In a scrubbing robot, the round neck of each water tank, 116 mm across, rises through a 127 mm hole in the floor of a drained filling well. The seal closes the gap so that spilt water and detergent stay in the well, and it presses the tank lightly on to its pads; the well floor's underside lies 4 mm above the tank's flat top, which rounds off at 12 mm radius from 61 mm off the neck's axis on two sides. Tanks come out for service, so the seal must survive being released and squeezed again, and 6,000 are needed a year.

Foam takes up the tolerance of a moulded tank and still gives a light downward push. I choose closed-cell foam, which does not soak up the spills, and cut flat rings on a steel-rule die.

The ring is 6 mm thick when free and is squeezed by a third in the 4 mm gap. Its 117 mm inside clears the neck by 0.5 mm all round. The 142 mm outside reaches 7.5 mm past the edge of the well's hole.

On the two sides where the tank rounds off, the gap opens to 6 mm at about 67.6 mm from the axis, so only some 4 mm of that width seals. This is the narrowest place and the one to watch in a leak test.

The part in CadQuery (millimetres):

```python
"""Neck seal."""

import cadquery as cq

NECK_SEAL = (117, 142)
FOAM_FREE = 1.5  # foam is drawn free, and squeezed by a third
PAD_T = 4


def make_ring(inside, outside, height, foot=0):
    return (
        cq.Workplane("XY", origin=(0, 0, foot))
        .circle(outside / 2)
        .circle(inside / 2)
        .extrude(height)
    )


result = make_ring(*NECK_SEAL, PAD_T * FOAM_FREE)
```
